- First length of a tilting camera arm, from its root to a bend.
- Datum: the tilt axis. The tube stands square to it, 52 mm from the root plate.
- Two mild steel ribs hold the tube: it stands on one, 50 mm below the axis, and passes through a 42.4 mm hole in the other, 50 to 58 mm above.
- At 259 mm above the axis its centre line meets that of the next tube, 42 mm outside, which leans away at 32 deg.
- Load: 330 N m at the drive's peak.
- Stiffness: 3 kg is added at a camera 1025 mm above the axis and 830 mm aside from this tube. With the arm level, this length may lower the camera by 0.6 mm at most.
- Number needed: 2 a year.

The neighbours fix the outside at 42 mm, which leaves the wall to choose, and sag decides it. With the arm level, 29 N at the camera both bends and twists the 201 mm between the upper rib and the bend.

With a 4 mm wall the second moment is 87,100 mm4. Bending lowers the camera by 25 N m x 201 mm x 865 mm / (210 GPa x 87,100 mm4) = 0.24 mm. Twist adds about 0.29 mm, so the total is 0.53 mm. A 2.5 mm wall has only 70% of that stiffness and would give about 0.76 mm, over the limit. At the drive's peak, with the camera held fast, bending gives 75 N/mm2 and twist 32. Together that is √(75² + 3 x 32²) = 93 N/mm2, safe for mild steel.

The tube is sawn to 309 mm on its centre line. The lower end is square and stands flat on its rib. The upper end is cut at 16 deg, half the bend, so both tubes show the same oval and meet edge to edge.

CAD program (FreeCAD, mm):

```python
"""Lower tube. It runs up along z from its lower end at z = 0; the tilt axis crosses it at z = 50, and the root plate lies toward +x."""

from math import radians, tan

import FreeCAD as App
import Part
from FreeCAD import Vector

ROOT_SIZE = 116
TUBE_D = 42
OUTER_WALL = 4
KNEE_R = 259
KNEE_ANGLE = 32
RIB_T = 8

RIB_R = ROOT_SIZE / 2 - RIB_T

length = KNEE_R + RIB_R
mitre = KNEE_ANGLE / 2
spare = 2 * TUBE_D

outer = Part.makeCylinder(TUBE_D / 2, length + spare)
bore = Part.makeCylinder(TUBE_D / 2 - OUTER_WALL, length + 2 * spare, Vector(0, 0, -spare / 2))
tube = outer.cut(bore)

# The upper end is mitred at the knee, and is longer toward +x
rise = spare * tan(radians(mitre))
profile = Part.makePolygon([
    Vector(-spare, -spare, length - rise),
    Vector(spare, -spare, length + rise),
    Vector(spare, -spare, length + 2 * spare),
    Vector(-spare, -spare, length + 2 * spare),
    Vector(-spare, -spare, length - rise),
])
waste = Part.Face(profile).extrude(Vector(0, 2 * spare, 0))

result = tube.cut(waste)
Part.show(result)
```
